- Guides one side edge of a circuit board as it is lowered by hand, then gives that edge a ledge to lie on.
- Datum: the rail's top face and centre line; "in" means towards the board. All in mm.
- The rail is 18 wide and 5 thick, with two countersunk M3 holes 4.5 either side of its centre line.
- The board is 1.6 thick. At rest its underside is 15 up and its edge 3.5 in.
- The edge must be caught at least 15 above its resting height, with 0.5 of play.
- Once down, the board is located by pins elsewhere, so its edge must then be free sideways.
- Worst load: a 100 N knock outward at the guiding height.
- Must not scratch the board. Two per fixture, 20 a year.

The shape is one constant profile, so it is milled lying flat from acetal, 14 mm thick. Acetal is kind to the board's edge and slides without grease.

The lip stands 3 mm in from the centre line, which gives the 0.5 mm of play. It runs from 30 to 32 mm up, with a sloped lead-in to 34. Below it the wall steps back 5 mm, so a seated board can't bind there. The ledge is at 15 mm and reaches 11 mm in, well under the edge.

The outer side bulges to keep the neck thick. At ledge height it is 10.3 mm, and 100 N at 32 mm up gives 1700 N mm and about 7 MPa. Inside corners have a 2.2 mm radius, so a 4 mm cutter can run round them. Two M3 threads, 8 mm deep, take screws from under the rail and leave the top clear.

The model, in CadQuery:

```python
"""Front claw."""

import cadquery as cq

PITCH = {2: 0.4, 3: 0.5, 4: 0.7, 5: 0.8, 6: 1.0}
DOWN = (0, 0, -1)
RIGHT = (1, 0, 0)


def pair(x, y, middle=0):
    """Two points, left and right of a middle line."""
    return [(middle - x, y), (middle + x, y)]


WORK_W = 213
WORK_H, WORK_PLAY = 20, 0.5  # the board's underside over the rail's underside; the board's gap to the lip
GUIDE_X = 110
RAIL_T = 5
CLAW_T = 14
PROFILE_R = 2.2
GUIDE_FIXINGS, GUIDE_THREAD = pair(4.5, 0), 8
LEDGE, FENCE = WORK_H - RAIL_T, WORK_W / 2 + WORK_PLAY - GUIDE_X
FRONT_CLAW = [(-8, 0), (9, 0), (9, 7), (14, 19), (7, 34), (-1, 34), (FENCE, 32), (FENCE, 30), (2, 25), (2, LEDGE), (-11, LEDGE), (-11, 10), (-8, 4)]


def underside(z=0):
    """A face that looks down. Patterns on it are mirrored in y."""
    return cq.Workplane(cq.Plane((0, 0, z), RIGHT, DOWN))


def holes(body, plane, points, d, depth):
    return body.copyWorkplane(plane).pushPoints(points).hole(d, depth)


def tapped(body, plane, points, d, depth):
    """Blind threads, drilled three pitches deeper."""
    body = holes(body, plane, points, d, depth)
    return holes(body, plane, points, d - PITCH[d], depth + 3 * PITCH[d])


profile = FRONT_CLAW
thickness = CLAW_T

corners = [cq.Vector(*p) for p in profile]
hollow = [b for a, b, c in zip(corners[-1:] + corners, corners, corners[1:] + corners[:1]) if (b - a).cross(c - b).z < 0]


def in_hollow(edge):
    middle = edge.Center()
    return any((cq.Vector(middle.x, middle.z) - p).Length < 0.001 for p in hollow)


guide = (
    cq.Workplane("XZ")
    .polyline(profile)
    .close()
    .extrude(thickness / 2, both=True)
    .edges("|Y")
    .filter(in_hollow)
    .fillet(PROFILE_R)
)
guide = tapped(guide, underside(), GUIDE_FIXINGS, 3, GUIDE_THREAD)

result = guide
```
